Water at 83 bar leaves three pump cylinders, 32 mm apart in a row, and has to be gathered into one flow of 8.3 L/min with a 3/8 NPT port at each end of the row. Take the flange faces of the three valve seats as datum: the flanges are 24.9 mm across and 3 mm thick, on tubes of 24.94 mm with O-rings whose collars lie 9.5 mm below the datum, and over each seat stands a valve cage from 0.2 to 17.5 mm, 20.4 mm wide at its foot and 13.4 mm at its top, with a 7 mm square tab 2 mm high and side windows from 2.7 mm up. Six M8 x 80 screws, a pair in line with each cylinder, 22.5 mm either side of the row, pull the piece down into threads that begin 53 mm below the datum; the water may be demineralised, and 3,000 are wanted yearly.

The pressure tries to lift this piece with 3 x 491 mm² x 8.3 MPa = 12.2 kN, and the water would attack plain steel. It is investment cast in 316, which gives pockets, ears and port bosses in one piece, and only the fits, faces, gallery, screw holes and threads are machined.

Three 35 mm bodies merge into a block. Each has a 25 mm bore for tube and seat, with a 5 mm wall that sees about 26 MPa. The bore's shoulder presses on the seat, and the lower face stays 0.2 mm clear of the collars, so the screws clamp the seats and not the collars.

Above the shoulder the pocket leaves room round the cage for water. A square recess holds the tab, so the windows stay in line with the 10 mm gallery that joins the pockets and both ports.

The screw ears end 11.5 mm above the datum, which leaves 15.5 mm of each screw in its thread.

The part in CadQuery (millimetres):

```python
"""Discharge manifold.

Z points up, away from the seats; z = 0 is the lower face, 9.3 mm below the seats' flange faces.
HEAD_FACE, HEAD_END, OUTLET_FACE and the names that end in _X count from the pump shaft's axis, 129.5 mm below those faces.
"""

from math import hypot, radians, tan
import cadquery as cq

STOCK = 0.5
END_PLAY = 0.2
PITCH = 32
ROW = (-PITCH, 0, PITCH)
HEAD_FACE = 76.5
SCREW_Y = 22.5
LEAD_IN = 0.87
OUTLET_X = 138.4
HEAD_END = 154.7
NPT_38 = (15.926, 12, 14)
NPT_PITCH, NPT_TAPER, NPT_H, PORT_EDGE = 25.4 / 18, 1 / 16, 0.98, 0.6  # the standard allows a thread 0.974 to 1.129 high
PORT_D = 25.6
OUTLET_END = 56
GALLERY_D = 10
OUTLET_HOLE = 20
BODY_D = 35
INLET_L = 31.5
OUTLET_TUBE = 21
COLLAR_L = 12
ADAPTER_D = 25
ADAPTER_SPIGOT = 6.5
ADAPTER_L = COLLAR_L + 2 * ADAPTER_SPIGOT
SEAT_T = 3
CLAMP_GAP = 0.2  # the discharge manifold clears the collars, so the head screws clamp the seats
CAGE_L = 17.3
CAGE_ROOM = 21
CAGE_TOP = 14
TAB, TAB_L = 7, 2  # square on the cage that keeps its windows in line with the gallery
EAR_W, EAR_T, EAR_X, EAR_HOLE = 16, 10, 141, 8.5
ADAPTER_X = HEAD_FACE + INLET_L - ADAPTER_SPIGOT
SEAT_X = ADAPTER_X + ADAPTER_L
OUTLET_FACE = SEAT_X - ADAPTER_SPIGOT + CLAMP_GAP
OUTLET_AXIS = OUTLET_X - OUTLET_FACE
SEAT_FLOOR = SEAT_X + SEAT_T - OUTLET_FACE
CAGE_FLOOR = SEAT_FLOOR + END_PLAY + CAGE_L
IN_ROW = [cq.Location((x, 0, 0)) for x in ROW]
HEAD_SCREWS = [cq.Location((x, y, 0)) for y in (SCREW_Y, -SCREW_Y) for x in ROW]
RIGHT = cq.Location((0, 0, 0), (0, 1, 0), 90)
LEFT = cq.Location((0, 0, 0), (0, 1, 0), -90)


def turned(section):
    """Revolves (diameter, z) points about Z; a third number rounds that corner."""
    profile = cq.Sketch().polygon([(p[0] / 2, p[1]) for p in [*section, section[0]]])
    for d, z, radius in (p for p in section if len(p) == 3):
        corner = cq.selectors.NearestToPointSelector((d / 2, z, 0))
        profile = profile.reset().vertices(corner).fillet(radius)
    return cq.Workplane("XZ").placeSketch(profile.reset()).revolve(360, (0, 0, 0), (0, 1, 0))


def round_bar(d, z0, z1):
    """A cylinder of d from z0 to z1."""
    return turned([(0, z0), (d, z0), (d, z1), (0, z1)])


def drilled(d, top, depth):
    """A hole from z = top downward that ends in the drill's point."""
    return turned([(0, top), (d, top), (d, top - depth), (0, top - depth - d / 2 * tan(radians(20)))])


def placed(part, places):
    """Copies of a part at the given locations, as one object."""
    return cq.Workplane("XY").add([part.val().moved(place) for place in places]).combine()


OUTLET_PORTS = [cq.Location((0, 0, OUTLET_AXIS)) * side for side in (RIGHT, LEFT)]


def npt_core(pitch_d, length):
    """Section of a port's taper bore, from the lead-in chamfer to a pitch past the thread."""
    return [(pitch_d + NPT_H + 0.6, 0), *[(pitch_d - NPT_H - depth * NPT_TAPER, -depth) for depth in (1.3, length + NPT_PITCH)]]


def pipe_port(size, boss, face, depth):
    """The cutter that faces and chamfers a boss at z = face, and cuts its taper thread."""
    pitch_d, length, drill = size
    core, major = npt_core(pitch_d, length), pitch_d + NPT_H
    return (
        turned([(0, 1), (boss + 1, 1), (boss + 1, -PORT_EDGE - 0.5), (boss - 2 * PORT_EDGE, 0), *core, (0, core[-1][1])])
        .union(turned([(0, 0), (major, 0), (major - length * NPT_TAPER, -length), (0, -length)]))
        .union(drilled(drill, 0, depth))
        .translate((0, 0, face))
    )


def valve_pocket():
    shoulder, floor = SEAT_FLOOR - STOCK, CAGE_FLOOR - STOCK
    tab = (
        cq.Workplane("XY")
        .workplane(offset=floor)
        .rect(TAB + 0.6, TAB + 0.6)
        .extrude(TAB_L + 2 * STOCK)
        .edges("|Z")
        .fillet(0.6)
        .faces(">Z")
        .edges()
        .fillet(0.5)
    )
    return turned([(0, -STOCK), (ADAPTER_D - 1.2, -STOCK), (ADAPTER_D - 1.2, shoulder), (CAGE_ROOM, shoulder),
                   (CAGE_ROOM, floor, 3), (0, floor)]).union(tab)


def joint(d):
    """Picks the curves where an outlet tube of diameter d runs into the bodies."""
    def picked(edge):
        points = [edge.positionAt(t) for t in (0.2, 0.5, 0.8)]
        return edge.geomType() not in ("LINE", "CIRCLE") and all(
            abs(hypot(p.y, p.z - OUTLET_AXIS) - d / 2) < 0.01 for p in points
        )
    return picked


def discharge_casting():
    nub = HEAD_END - OUTLET_FACE
    ear = (
        cq.Workplane("XY")
        .workplane(offset=EAR_X - OUTLET_FACE)
        .slot2D(2 * SCREW_Y + EAR_W, EAR_W, 90)
        .extrude(-EAR_T)
        .faces("|Z")
        .edges()
        .fillet(0.8)
    )
    chamber = turned([(0, -STOCK), (BODY_D, -STOCK), (BODY_D, 10, 8), (30.4, 16, 8), (30, nub - 5.5, 7),
                      (10, nub - 1.6), (9, nub, 0.8), (0, nub)])
    body = placed(chamber, IN_ROW).union(placed(round_bar(OUTLET_TUBE, -PITCH, PITCH), OUTLET_PORTS[:1]))
    body = body.edges().filter(joint(OUTLET_TUBE)).fillet(1.5)
    body = body.union(placed(round_bar(PORT_D, PITCH, OUTLET_END + STOCK), OUTLET_PORTS))
    body = body.edges().filter(joint(PORT_D)).fillet(2)
    return body.union(placed(ear, IN_ROW)).cut(placed(valve_pocket(), IN_ROW))


face_stock = (
    cq.Workplane("XY")
    .workplane(offset=-2 * STOCK)
    .rect(4 * OUTLET_END, 4 * OUTLET_END)
    .extrude(2 * STOCK)
)
valve_bore = turned([(0, 0), (ADAPTER_D + 1, 0), (ADAPTER_D, LEAD_IN), (ADAPTER_D, SEAT_FLOOR), (CAGE_TOP, SEAT_FLOOR),
                     (CAGE_TOP, CAGE_FLOOR), (0, CAGE_FLOOR)])

body = (
    discharge_casting()
    .cut(face_stock)
    .cut(placed(valve_bore, IN_ROW))
    .cut(placed(round_bar(EAR_HOLE, 0, EAR_X - OUTLET_FACE), HEAD_SCREWS))
    .cut(placed(pipe_port(NPT_38, PORT_D, OUTLET_END, OUTLET_HOLE), OUTLET_PORTS))
    .cut(placed(round_bar(GALLERY_D, -OUTLET_END, OUTLET_END), OUTLET_PORTS[:1]))
)

result = body
```
